The user opens and locks the lid of a thermal cycler with this handle. It lies over the lid, and a thumbwheel under it must stay usable while the lid is locked. Axes: x from the centre, y from the rear, z from the bench; mm.

- Seat: metal tongue, 33 wide, top at z 183.1, ending at y 62. Two 2.9 x 13 tapping screws come up through its 4 mm thickness at x ±10, y 48.5.
- Thumbwheel: 41 in diameter, centred at y 94, z 181 to 188.5, turned by a finger on its front rim.
- Lid below: top at z 182.5 at y 78, falling to z 160 at its front edge, y 150. Behind y 88 it is cut away under the handle, with about 1 mm to spare at the handle's sides, and stands up to z 184.5 beside it.
- Fingers must get under the handle's front.
- Open stop: the handle swings back 195° about a pin at y 5.5, z 158.5, until its rear face lands flat on two rubber bumpers. Measured on the closed handle, they meet that face at x ±20.5, y 15, z 182, where it leans 21° forward.
- Hand load: 25 N up or down at y 150.
- Highest point allowed: z 225.
- Wiped with 70% ethanol; 1,500 a year.

A shell that is pulled by hand every run and wiped with alcohol should be stiff and resist stress cracking. PBT with 30% glass, injection moulded with 2.5 mm walls, suits both.

The top is domed and peaks at z 200.5, just behind the wheel. A window in front of the wheel shows about 10 mm of its rim, enough for a finger. The window has its own wall, open only at the rear where the wheel reaches in.

The lower edge follows the lid and then stays higher than it, which leaves about 14 mm for fingers at y 150.

Two bosses take the screws, 9 mm deep in the plastic. Ribs at y 28 and 60 rest on the tongue, so the screws are not bent. With 25 N pressing down, the handle tips about the front rib: 25 x 90/11.5 = 196 N, or 98 N a screw. Placing that rib close to the tongue's end keeps this pull down.

The part in build123d (millimetres):

```python
"""Lever cover."""

from functools import cache
from math import cos, radians, sin
from build123d import *

THIN = 2.5
LINK_PIN = (37, 174.5)
EYE_R = 4.6
KNUCKLE_X = 16.5
TONGUE_Z, TONGUE_T, COVER_SCREWS = LINK_PIN[1] + EYE_R, 4, [(-10, 48.5), (10, 48.5)]
LEVER_PLAN = [(30.5, 10), (39, 80), (26.5, 154), (0, 156)]
CROWN, CROWN_R, DOME_R = (72, 200.5), 175, 68
LEVER_HEEL, HEEL_LEAN = (11.5, 173), 21
LEVER_HEM = [(0, 173), (20, 173), (21.5, 177.5), (27, 178), (30, 182.5), (96, 183), (126, 180.7), (160, 170)]
WINDOW = [(25.5, 104.5), (24, 122), (18, 144)]
WHEEL_D = 41
WHEEL_Z = 181
WHEEL_H = 7.5
CUT, KEEP = Mode.SUBTRACT, Mode.INTERSECT


def raised(face, z0, z1, taper=0):
    """The face drawn from z0 to z1; it narrows on the way by the taper."""
    with BuildPart() as body:
        extrude(Pos(0, 0, z0) * face, abs(z1 - z0), dir=(0, 0, z1 - z0))
    sides = lambda solid: [f for f in solid.faces() if f.bounding_box().size.Z > 0.01]
    neutral = Plane((0, 0, z0), z_dir=(0, 0, z1 - z0))
    return Part([s.draft(sides(s), neutral, taper) for s in body.solids()]) if taper else body.part


def slab(half_x, ys, z0, z1, r=0, taper=0, x=0):
    with BuildSketch() as face:
        with Locations((x, sum(ys) / 2)):
            RectangleRounded(2 * half_x, ys[1] - ys[0], r) if r else Rectangle(2 * half_x, ys[1] - ys[0])
    return raised(face.sketch, z0, z1, taper)


def posts(places, d, z0, z1, taper=0):
    with BuildSketch() as face:
        with Locations(*places):
            Circle(d / 2)
    return raised(face.sketch, z0, z1, taper)


def across(profile, half_x=120, x=0):
    """A side profile (points or a face, in y and z) drawn across the product."""
    with BuildPart() as body:
        with BuildSketch(Plane.YZ.offset(x)):
            outline(profile) if isinstance(profile, list) else add(profile)
        extrude(amount=half_x, both=True)
    return body.part


def outline(points, mode=Mode.ADD):
    turn = sum(a[0] * b[1] - a[1] * b[0] for a, b in zip(points, points[1:] + points[:1]))
    return Polygon(*(points if turn > 0 else points[::-1]), align=None, mode=mode)


def near(shapes, *points):
    """Of these corners or edges, the nearest to each point."""
    return [min(shapes, key=lambda s: s.distance_to(p)) for p in points]


def inset_by(face, inset):
    """The outline moved inward, in true lines and arcs."""
    edges = face.face().outer_wire().offset_2d(-inset, Kind.INTERSECTION).edges() if inset else face.edges()
    with BuildSketch() as smaller:
        with BuildLine():
            for e in edges:
                Line(e @ 0, e @ 1) if e.geom_type == GeomType.LINE else ThreePointArc(e @ 0, e @ 0.5, e @ 1)
        make_face()
    return smaller.sketch


def bowed(side, front, r, rear_r=0):
    """A plan with a straight rear, arcs through the side's three points, and a front that bows to y = front."""
    with BuildSketch() as face:
        with BuildLine():
            mirror(ThreePointArc(*side), Plane.YZ)
            Line(side[0], (-side[0][0], side[0][1]))
            ends = side[2], (-side[2][0], side[2][1])
            Line(*ends) if front == side[2][1] else ThreePointArc(ends[0], (0, front), ends[1])
        make_face()
        fillet(face.vertices().group_by(Axis.Y)[-1], r)
        if rear_r:
            fillet(face.vertices().group_by(Axis.Y)[0], rear_r)
    return face.sketch


@cache
def lever_plan(inset):
    return inset_by(bowed(LEVER_PLAN[:3], LEVER_PLAN[3][1], 9), inset)


@cache
def lever_body(inset):
    y, z = CROWN
    with BuildPart() as dome:
        with BuildSketch(Plane.XZ.offset(-y)):
            with BuildLine():
                r = DOME_R - inset
                arc = CenterArc((0, z - DOME_R), r, 45, 90)
                Polyline(arc @ 1, ((arc @ 1).X, z - 70), ((arc @ 0).X, z - 70), arc @ 0)
            make_face()
        revolve(axis=Axis((0, y, z - CROWN_R), (1, 0, 0)), revolution_arc=90)
    with BuildPart() as body:
        add(raised(lever_plan(inset - 0.3), 165, 205, 1.5))
        add(dome.part.rotate(Axis((0, y, z - CROWN_R), (1, 0, 0)), -45), mode=KEEP)
        split(bisect_by=Plane((0, *LEVER_HEEL), z_dir=(0, cos(radians(HEEL_LEAN)), -sin(radians(HEEL_LEAN)))).offset(inset))
        fillet(near(body.edges(), *[(side * (LEVER_PLAN[0][0] - inset), LEVER_HEEL[0] + inset, LEVER_HEEL[1]) for side in (-1, 1)]), 4 - inset)
        if not inset:
            fillet([e for e in body.edges() if e.bounding_box().min.Z > 166], 2.4)
    return body.part


def under_lever(lift=0):
    with BuildSketch() as side:
        with BuildLine():
            hem = [(y, z + lift) for y, z in LEVER_HEM]
            Polyline(hem[-1], (220, hem[-1][1]), (220, 100), (-60, 100), (-60, hem[0][1]), *hem[1:-2])
            ThreePointArc(*hem[-3:])
        make_face()
    return across(side.sketch)


def window(grow=0):
    with BuildSketch() as face:
        add(bowed(WINDOW, WINDOW[2][1], 3))
        fillet(face.vertices().group_by(Axis.Y)[0], 4)
    return raised(inset_by(face.sketch, 0.5 - grow), 165, 205, -1.5)


def wheel_mouth():
    return slab(WHEEL_D / 2 + 1, (90, WINDOW[0][1] + 2), 160, WHEEL_Z + WHEEL_H + 2.5, taper=3)


with BuildPart() as hollow:
    add(lever_body(THIN))
    add(window(THIN), mode=CUT)
    add(wheel_mouth())
    add(posts(COVER_SCREWS, 6.2, TONGUE_Z + TONGUE_T, 205, -1), mode=CUT)
    for y in (28, 60):  # ribs that bear on the knuckle's tongue
        add(slab(KNUCKLE_X, (y - 0.7, y + 0.7), TONGUE_Z + TONGUE_T, 205, taper=-0.5), mode=CUT)
with BuildPart() as cover:
    add(lever_body(0))
    add(hollow.part, mode=CUT)
    add(window(), mode=CUT)
    add(under_lever(), mode=CUT)
    add(posts(COVER_SCREWS, 2.4, TONGUE_Z + TONGUE_T, TONGUE_Z + TONGUE_T + 11, 0.5), mode=CUT)

result = cover.part
```
